This link joins a robot's shoulder to its elbow; one design serves both arms, two a year. Datum: the shoulder axis, which runs fore and aft; y is rearward, in mm.

- Shoulder servo, inside the link: case 40.5 x 20, output forward, axis 10.25 from the case's upper end, horn face at y = -25, case bottom at y = 19.5. Lugs stand 6.75 beyond each end, their rear faces at y = -7.5, with holes on 49 x 10.
- Shoulder fork: takes the link between y = -25 and 24.3. Its rear bearing needs an M3 thread on the axis, seated at y = 24.
- Elbow: a parallel axis 82 below. The forearm brings a 20 mm horn, face at y = -25, with four M2 threads on a 14 circle, and at y = 24 a seat for a flanged bearing, 3 x 8 x 4.
- The forearm's end sweeps an 18.5 radius and bends 90°.
- Two servo leads pass up the link, under a foam cuff 1 mm thick that is taped round it from 17 to 44 below the shoulder axis.
- Both servos stall at 1.08 N m.

Stall torque at the elbow puts 1.08 / (4 x 0.007) = 39 N on each M2 screw. In a 3 mm PETG cheek that is 39 / (2 x 3) = 6.5 MPa, which it can bear. The link is printed on its side, so the layers run along both cheeks.

The upper end is a pocket for the servo, 0.3 mm clear all round, with a chamfered mouth and a slot for the lead. A brass M3 insert behind it takes the pivot screw.

The lower end is a fork. Its front cheek is screwed to the forearm's horn, and a raised arc inside catches the horn as it slides up, so the holes line up. The 3.7 mm rear cheek holds the bearing in a seat reamed to 7.94 mm for a press fit. In its middle, the fork's root is 25 mm above the elbow axis, 6.5 mm clear of the forearm's sweep.

Grooves down both sides take the leads, so either arm can use the part.

CAD program (CadQuery, mm):

```python
"""Upper arm."""

import math
import cadquery as cq

SIDES = (1, -1)  # left, right
X, Y, Z = cq.Vector(1, 0, 0), cq.Vector(0, 1, 0), cq.Vector(0, 0, 1)
PILOT = {2.2: 1.9, 2.9: 2.3, 3.5: 2.8}  # for thread-forming screws
CLEAR = {2: 2.4, 2.2: 2.6, 2.9: 3.4, 3: 3.4}
FIT, LEAD_IN = 0.3, 0.5  # round a servo in its pocket; the chamfer at a pocket's mouth
CASE_W = 20
CASE_NOSE = 10.25
CASE_TAIL = 30.25
LUG_Z = 27
LUG_OUT = 6.75
SERVO_HOLES = [(x, y) for x in (-14.5, 34.5) for y in (-5, 5)]
BOOT_SLOT = (6.5, 7.2)
LUG_SCREWS = [(SERVO_HOLES[0][0], t * 6.1) for t in SIDES]
TAIL_HEAD_WAY = 7.4  # round the heads of the tail lug's screws
HORN_D = 20
HORN_TOP = 44.5
HORN_HOLES = [(7 * math.cos(math.radians(a)), 7 * math.sin(math.radians(a))) for a in (45, 135, 225, 315)]
UPPER_ARM = 82
FORK_NICK_Z = -49.5
ARM_Y, CHEEK, FORK_R = 28, 3, 12.5  # half the depth over a fork; its front cheek; its ends
SERVO_Y = HORN_TOP - ARM_Y + CHEEK  # bottom of a servo in its link
BED_X, BED_R, BED_FRONT, BED_BACK = 13.5, 18.5, -17, 23
IDLER, IDLER_Y, IDLER_PRESS = (3, 8, 4), 24, 0.06  # flanged bearing F693 in a seat reamed 5/16 inch
CUFF_X = 16.5
CUFF_Y = 27
CUFF_Z = (-44, -17)
CUFF_R = 8


def slab(x, y, z):
    """A box between the given pairs of coordinates."""
    return cq.Workplane(origin=(min(x), min(y), min(z))).box(
        abs(x[1] - x[0]), abs(y[1] - y[0]), abs(z[1] - z[0]), centered=False
    )


def pegs(spots, y, d, length):
    """A cylinder from each spot (x, z) at y, towards the rear, or with a negative length towards the front."""
    return cq.Workplane("XZ", origin=(0, y, 0)).pushPoints(spots).circle(d / 2).extrude(-length)


def mouth(at, way, across, width, length):
    """Chamfers both edges of a gap of that width, which opens at at and runs in along way."""
    normal = across.cross(way)
    start = cq.Vector(*at) - normal * (length / 2)
    flare = whole([(width / 2 + LEAD_IN, 0), (width / 2, LEAD_IN)])
    return cq.Workplane(cq.Plane(start, across, normal)).polyline(flare).close().extrude(length)


def both(half):
    return (-half, half)


def polar(r, degrees):
    return (r * math.cos(math.radians(degrees)), r * math.sin(math.radians(degrees)))


def whole(half):
    """An outline that is symmetric about its first coordinate's zero, from one half."""
    return [*half, *[(-x, z) for x, z in half[::-1] if x]]


def on_link(spots):
    """Places on a servo, as they lie in its link."""
    return [(across, -along) for along, across in spots]


def round_fork(section, z, middle, arc):
    """A section (radius, y) swept through an arc about a fork's axis; middle: degrees up from +x."""
    x, up = polar(1, middle - arc / 2)
    start = cq.Vector(x, 0, up)
    plane = cq.Plane((0, 0, z), start, start.cross(Y))
    return cq.Workplane(plane).polyline(section).close().revolve(arc, (0, 0, 0), (0, -1, 0))


def fork_seats(body, z, entry):
    """A link slides in from the angle entry, between chamfers, until its horn lies in the cradle; the flanged bearing then goes into the rear cheek."""
    front, rear, cradle, sink = CHEEK - ARM_Y, IDLER_Y + FIT, HORN_D / 2 + 0.1, ARM_Y - 0.9
    for y, way in ((front, -1), (rear, 1)):
        body = body.cut(round_fork([(FORK_R - 2, y), (FORK_R + 0.5, y), (FORK_R + 0.5, y + way)], z, entry, 110))
    rim = [(cradle, front), (FORK_R - 0.4, front), (FORK_R - 0.4, front + 2), (cradle, front + 2)]
    return (
        body.union(round_fork(rim, z, entry + 180, 120))
        .cut(pegs([(0, z)], -ARM_Y - 1, 6.4, CHEEK + 1))
        .cut(pegs([(x, v + z) for x, v in HORN_HOLES], -ARM_Y - 1, CLEAR[2], CHEEK + 1))
        .cut(pegs([(0, z)], IDLER_Y, IDLER[1] - IDLER_PRESS, 5))
        .cut(pegs([(0, z)], sink, IDLER[1] + 2, 2))
        .cut(
            cq.Workplane(
                obj=cq.Solid.makeCone(
                    (IDLER[1] + 0.6) / 2, (IDLER[1] - 0.2) / 2, 0.4, cq.Vector(0, sink, z), cq.Vector(0, -1, 0)
                )
            )
        )
    )


def nick(at, size):
    """A shallow slot in the front of a fork."""
    return cq.Workplane("XZ", origin=(0, -ARM_Y, 0)).center(*at).slot2D(*size).extrude(-0.8)


def servo_bed(length):
    corner = math.sqrt(BED_R**2 - BED_X**2)
    bed = (
        cq.Workplane("XZ", origin=(0, BED_BACK, 0))
        .moveTo(-BED_X, -length)
        .lineTo(BED_X, -length)
        .lineTo(BED_X, corner)
        .threePointArc((0, BED_R), (-BED_X, corner))
        .close()
        .extrude(BED_BACK - BED_FRONT)
        .edges("|Z")
        .fillet(1.5)
    )
    return bed.union(pegs([(0, 0)], BED_BACK, 6.4, IDLER_Y - BED_BACK))  # under the bearing's inner ring


def servo_pocket(body, flanks):
    """flanks: how far below the axis the bed's sides end at its front."""
    wide, seat = both(CASE_W / 2 + FIT), SERVO_Y - LUG_Z
    return (
        body.cut(slab(wide, (-40, SERVO_Y + FIT), (-CASE_TAIL - FIT, CASE_NOSE + FIT)))
        .cut(slab(wide, (-40, seat), (-CASE_TAIL - LUG_OUT - FIT, 30)))
        .cut(slab(both(20), (-40, seat), (CASE_NOSE - 2, 30)))
        .cut(slab(both(20), (9, SERVO_Y + FIT), (CASE_NOSE, 30)))  # way out for the servo's lead
        .cut(slab(both(BOOT_SLOT[1] / 2), (seat, SERVO_Y), (CASE_NOSE, 30)))  # way in for its boot
        .cut(mouth((0, seat, (CASE_NOSE - CASE_TAIL) / 2), Y, Z, CASE_NOSE + CASE_TAIL + 2 * FIT, CASE_W + 2 * FIT))
        .cut(mouth((0, BED_FRONT, (CASE_NOSE - flanks) / 2), Y, X, CASE_W + 2 * FIT, CASE_NOSE + flanks))
        .cut(pegs(on_link(LUG_SCREWS), seat, PILOT[2.2], 9))
        .cut(pegs(on_link(SERVO_HOLES[2:]), seat, PILOT[3.5], 10))
        .cut(pegs(on_link(SERVO_HOLES[2:]), seat, TAIL_HEAD_WAY, -ARM_Y - seat))
        .cut(pegs([(0, 0)], SERVO_Y, 4, 6))  # heat-set insert M3
    )


root, shoulder_z, crotch, tail = CUFF_Z[0] - 0.2, CUFF_Z[1] + 0.5, BED_R + 6.5 - UPPER_ARM, -CASE_TAIL - LUG_OUT - FIT

# the elbow's fork
arm = (
    cq.Workplane("XZ", origin=(0, ARM_Y, 0))
    .moveTo(-FORK_R, -UPPER_ARM)
    .threePointArc((0, -UPPER_ARM - FORK_R), (FORK_R, -UPPER_ARM))
    .lineTo(FORK_R, -66)
    .lineTo(CUFF_X - 1.5, root)
    .lineTo(1.5 - CUFF_X, root)
    .lineTo(-FORK_R, -66)
    .close()
    .extrude(2 * ARM_Y)
    .faces("<Y or >Y")
    .edges("not >Z")
    .fillet(1.4)
)
front, rear = CHEEK - ARM_Y, IDLER_Y + FIT
gap = [(front, -110), (rear, -110), (rear, crotch - 4), (rear - 5, crotch), (front + 10, crotch), (front, crotch - 9)]
arm = arm.cut(cq.Workplane("YZ", origin=(-20, 0, 0)).polyline(gap).close().extrude(40))

# the cuff's seat
cuff_seat = (
    cq.Workplane(origin=(0, 0, root))
    .rect(2 * CUFF_X, 2 * CUFF_Y)
    .extrude(shoulder_z - root)
    .edges("|Z")
    .fillet(CUFF_R)
)
arm = arm.union(cuff_seat).union(servo_bed(20))
arm = servo_pocket(arm, -shoulder_z)
arm = arm.cut(mouth((0, -CUFF_Y, (shoulder_z + tail) / 2), Y, X, CASE_W + 2 * FIT, shoulder_z - tail))
arm = fork_seats(arm, -UPPER_ARM, -90)
arm = arm.cut(nick((0, FORK_NICK_Z), (9, 2)))
for s in SIDES:
    arm = arm.cut(slab((s * (CUFF_X - 3), s * 20), (7, 16), (crotch - 2, -8)))  # groove for the leads, under the cuff
    window = (
        cq.Workplane("YZ", origin=(s * 8, 0, 0))
        .polyline([(-19, root - 2), (4, root - 2), (4, crotch + 2), (-12, crotch + 2)])
        .close()
        .extrude(s * 10)
        .edges("|X")
        .fillet(2)
    )
    arm = arm.cut(window)

result = arm
```
